The middle of a servo motor's body joins a front flange to a rear housing, 64 mm apart, passes on 4.8 N m and the winding's heat, and keeps water out. From its axis and front face (x right seen from the rear, y up), 53.94 mm spigots enter 4.5 mm in front and 3.5 behind, each with a 54 x 1 O-ring; a 54.09 mm steel core lies at z 11.5 to 51.5; M3 bolts pass at (15.8, 25.8) and its quarter turns, 3 mm dowels sit 5 deep in both ends at (15.8, -25.8), and M5 mounting screws with 8.5 heads are driven past it at (±24.75, ±24.75). A receptacle base of 16 x 14.6 x 3 lies flush at y 34, centred on x -6, z 51.5, under a 24 x 18 plug with M2 screws on 20 x 13.4; its leads enter behind the core, and an M2.5 earth screw sits at x -11.5, z 48.3. Yearly need: 20,000.

The section hardly changes along 64 mm, so I extrude it in 6063-T6, which also conducts heat well. A casting's draft would eat into the 3 mm wall between the 54 mm bore and the 60 mm flats.

Corner notches of 10 x 10 mm leave 0.5 mm beside the M5 heads. The lobes between them hold the bolt holes, with 2.5 mm of wall outside.

The bore is 0.09 smaller than the core, so the frame is shrunk on hot; a 53.4 mm land stops the core at z 11.5. Glands 1.4 mm long at both ends squeeze the O-rings by 17%.

The extrusion's rib is milled back to a 24 x 18 pad, 4 mm high. The receptacle's seat has 0.1 mm of play all round for adhesive. A pocket under it makes room for the leads, and a window behind the core lets them into the bore. The pocket widens at x -11.5 for the earth lug, where 4.6 mm of metal is left for the thread. The plug's M2 holes are blind, so they cannot leak.

The model, in CadQuery:

```python
"""Stator frame."""

import math
import cadquery as cq

SIZE = 60
NOTCH, NOTCH_R, EDGE_R = 20, 4.5, 2  # corner notches leave room for the M5 mounting screws and their key
BORE_D = 54  # stator seat and both spigots
GLAND_H = 0.8
GLAND_L = 1.4
GLAND_LEAD = 0.3
LOBE_X, LOBE_Y = 15.8, 25.8  # screw places in the eight lobes
TIE_AT_XY = [(LOBE_X, LOBE_Y), (-LOBE_Y, LOBE_X), (-LOBE_X, -LOBE_Y), (LOBE_Y, -LOBE_X)]
COVER_SCREW_XY = [(-x, y) for x, y in TIE_AT_XY]
DOWEL_XY = COVER_SCREW_XY[2]
DOWEL_IN = 5
DOWEL_SEAT_D = 2.97
CLEAR = {2: 2.4, 2.5: 2.9, 3: 3.4}  # clearance holes
PITCH = {2: 0.4, 2.5: 0.45, 3: 0.5, 5: 0.8}
FLANGE_T = 8
FRAME_AT, FRAME_L = FLANGE_T, 64
LAND_D, LAND_L = 53.4, 5  # the shoulder that the stator stops on
STACK_AT = 19.5
POWER_X, POWER_AT = -6, 59.5
POWER_PAD_W, POWER_PAD_L, POWER_PAD_R, POWER_PAD_H, POWER_PAD_FOOT, POWER_PAD_EDGE = 24, 18, 1.5, 4, 0.5, 0.3
POWER_HOLES, POWER_THREAD_L = (20, 13.4), 4  # blind M2 for the plug's screws, which draw its gasket down on the pad
BASE_W, BASE_L, BASE_R, BASE_T, BASE_PLAY = 16, 14.6, 2, 3, 0.1
POCKET_W, POCKET_L, POCKET_DEPTH = 14.4, 13.6, 5  # in the frame, under the base
WINDOW_X, WINDOW_Y, WINDOW_W, WINDOW_L, WINDOW_DEPTH, CUTTER_R = 1.5, 4.4, 9.6, 4.8, 10.5, 1.6
EARTH_Y = -3.2
LUG_EYE_D = 5
EARTH_BAY = LUG_EYE_D + 0.2  # widens the pocket to the seat's wall
EARTH_X = (BASE_W - EARTH_BAY) / 2 + BASE_PLAY  # where the frame is thick enough for the earth screw's tip to stay clear of the stator


def tan(degrees):
    return math.tan(math.radians(degrees))


# faces up; its x runs to the right as seen from the shaft end, its y toward the rear
POWER_PAD = cq.Plane(
    origin=(POWER_X, SIZE / 2 + POWER_PAD_H, POWER_AT - FRAME_AT), xDir=(-1, 0, 0), normal=(0, 1, 0)
)  # in the frame


def revolved(points):
    """A profile of (radius, z) points, revolved about z."""
    return cq.Workplane("XZ").polyline(points).close().revolve(360, (0, 0, 0), (0, 1, 0))


def rounded(width, length, radius, height, at=(0, 0), offset=0):
    """A block with rounded corners, placed on the power pad's plane."""
    return (
        cq.Workplane(POWER_PAD)
        .workplane(offset=offset)
        .center(*at)
        .rect(width, length)
        .extrude(height)
        .edges("|Y")
        .fillet(radius)
    )


def frame_body():
    half = SIZE / 2
    return (
        cq.Workplane("XY")
        .rect(SIZE, 2 * NOTCH)
        .extrude(FRAME_L)
        .union(cq.Workplane("XY").rect(2 * NOTCH, SIZE).extrude(FRAME_L))
        .edges("|Z")
        .filter(lambda e: abs(abs(e.Center().x) - abs(e.Center().y)) < 0.01)
        .fillet(NOTCH_R)
        .edges("|Z")
        .filter(lambda e: max(abs(e.Center().x), abs(e.Center().y)) > half - 0.01)
        .fillet(EDGE_R)
    )


def tapped_hole(d, length):
    """A blind thread with its core hole and drill point, to be placed in a face and subtracted; it runs toward -z."""
    core, depth = (d - PITCH[d]) / 2, core_depth(d, length)
    return revolved([(0, 0), (d / 2, 0), (d / 2, -length), (core, -length), (core, -depth), (0, -depth - core * tan(20))])


def core_depth(d, length):
    return length + 2 * PITCH[d]


def frame_mouth():
    """The O-ring gland at each end of the bore: (radius, depth)."""
    r = BORE_D / 2
    return [(r + GLAND_H + GLAND_LEAD, 0), (r + GLAND_H, GLAND_LEAD), (r + GLAND_H, GLAND_L), (r + 0.2, GLAND_L), (r, GLAND_L + 0.4)]


def frame_land():
    """The land in front of the stator, from its slope to its shoulder: (radius, z)."""
    r, land, shoulder = BORE_D / 2, LAND_D / 2, STACK_AT - FRAME_AT
    return [(r, shoulder - LAND_L - 0.6), (land, shoulder - LAND_L), (land, shoulder), (r, shoulder)]


def power_pad():
    """The pad with the blend at its foot, which runs out on the side where the top face ends."""
    pad = rounded(
        POWER_PAD_W + 4 * POWER_PAD_FOOT, POWER_PAD_L + 4 * POWER_PAD_FOOT, POWER_PAD_R, -1, offset=-POWER_PAD_H
    ).union(rounded(POWER_PAD_W, POWER_PAD_L, POWER_PAD_R, POWER_PAD_H, offset=-POWER_PAD_H))
    foot = pad.faces("|Y").faces("<Y[1]").val().innerWires()
    pad = pad.newObject(foot).edges().fillet(POWER_PAD_FOOT)
    pad = pad.faces(">Y").edges().chamfer(POWER_PAD_EDGE)
    beyond = (
        cq.Workplane("YZ", origin=(POWER_X - POWER_PAD_W / 2, SIZE / 2, POWER_AT - FRAME_AT))
        .rect(2 * POWER_PAD_L, 2 * POWER_PAD_L)
        .extrude(-POWER_PAD_W)
    )
    return pad.cut(beyond)


bore = revolved([(0, 0), *frame_mouth(), *frame_land(), *[(r, FRAME_L - z) for r, z in frame_mouth()[::-1]], (0, FRAME_L)])
tie_holes = cq.Workplane("XY").pushPoints(TIE_AT_XY).circle(CLEAR[3] / 2).extrude(FRAME_L)

frame = frame_body().union(power_pad()).cut(bore).cut(tie_holes)
for z, depth in [(0, DOWEL_IN + 0.5), (FRAME_L, -DOWEL_IN - 0.5)]:
    frame = frame.cut(cq.Workplane("XY", origin=(*DOWEL_XY, z)).circle(DOWEL_SEAT_D / 2).extrude(depth))

frame = (
    frame.cut(rounded(BASE_W + 2 * BASE_PLAY, BASE_L + 2 * BASE_PLAY, BASE_R + BASE_PLAY, -BASE_T))
    .cut(rounded(POCKET_W, POCKET_L, CUTTER_R, -POCKET_DEPTH))
    .cut(rounded(EARTH_BAY, EARTH_BAY, CUTTER_R, -POCKET_DEPTH, at=(EARTH_X, EARTH_Y)))
    .cut(rounded(WINDOW_W, WINDOW_L, CUTTER_R, -WINDOW_DEPTH, at=(WINDOW_X, WINDOW_Y)))
)

thread = tapped_hole(2, POWER_THREAD_L).val()
power_threads = cq.Workplane(POWER_PAD).rarray(*POWER_HOLES, 2, 2).eachpoint(lambda loc: thread.moved(loc), True)
earth_hole = cq.Workplane(POWER_PAD).center(EARTH_X, EARTH_Y).circle(2.5 / 2).extrude(-WINDOW_DEPTH)

result = frame.cut(power_threads).cut(earth_hole)
```
